Pallet racks 11 m high stand on these, fifty to an installation and 2,000 a year. Measured from the slab, the part starts on a foot plate at 6.35 mm, and the next length of upright is welded on at 5,600 mm. Beams along the aisle are welded to one face, their tops at 550, 2,200, 3,850 and 5,500 mm. On forty of them, diagonal braces 38 mm wide meet the opposite face in pairs every 1,256 mm. Nothing but the welded beams keeps the rack from leaning along the aisle. An inner upright carries seven pallets of 1,500 kg and its share of steel, 105 kN. Neighbouring pallets leave 220 mm between them. The hall is dry.

Leaning along the aisle is the danger, since there are no diagonals that way. I use rectangular tube, 88.9 x 76.2 x 4.76 mm, with its larger side along the aisle.

The 105 kN make 74 N/mm². For buckling I count twice the 1,650 mm between beams, because the rack can sway. A perfectly straight tube would then buckle at about 300 kN. A real one, cold-formed in S355, is slightly bent and has stresses locked in, so it holds about 195 kN, nearly twice the load. A 50.8 mm square tube with a 3 mm wall would hold only about 30 kN.

Flat faces let beams and braces be welded on without shaping their ends, and the 89 mm face is over twice as wide as a brace. At 88.9 mm the upright leaves room on both sides between the pallets.

The piece is sawn square to 5,593.65 mm and has no holes, so at 2,000 a year it needs one saw cut at each end and nothing else before welding and painting.

The part in CadQuery (millimetres):

```python
"""Lower upright; z counts from the top of its foot plate, 6.35 mm above the slab."""

import cadquery as cq

T5 = 4.76
T6 = 6.35
UPRIGHT_W, UPRIGHT_D, UPRIGHT_T = 88.9, 76.2, T5  # section
UPRIGHT_SPLICE = 5600  # the uprights are butt-welded from lengths that the saw takes


def hollow(width, height, wall, length):
    """A rectangular hollow section."""
    outer = cq.Workplane("XY").rect(width, height).extrude(length).edges("|Z").fillet(2 * wall)
    inner = (
        cq.Workplane("XY")
        .rect(width - 2 * wall, height - 2 * wall)
        .extrude(length)
        .edges("|Z")
        .fillet(wall)
    )
    return outer.cut(inner)


foot = T6
top = UPRIGHT_SPLICE

result = hollow(UPRIGHT_W, UPRIGHT_D, UPRIGHT_T, top - foot)
```
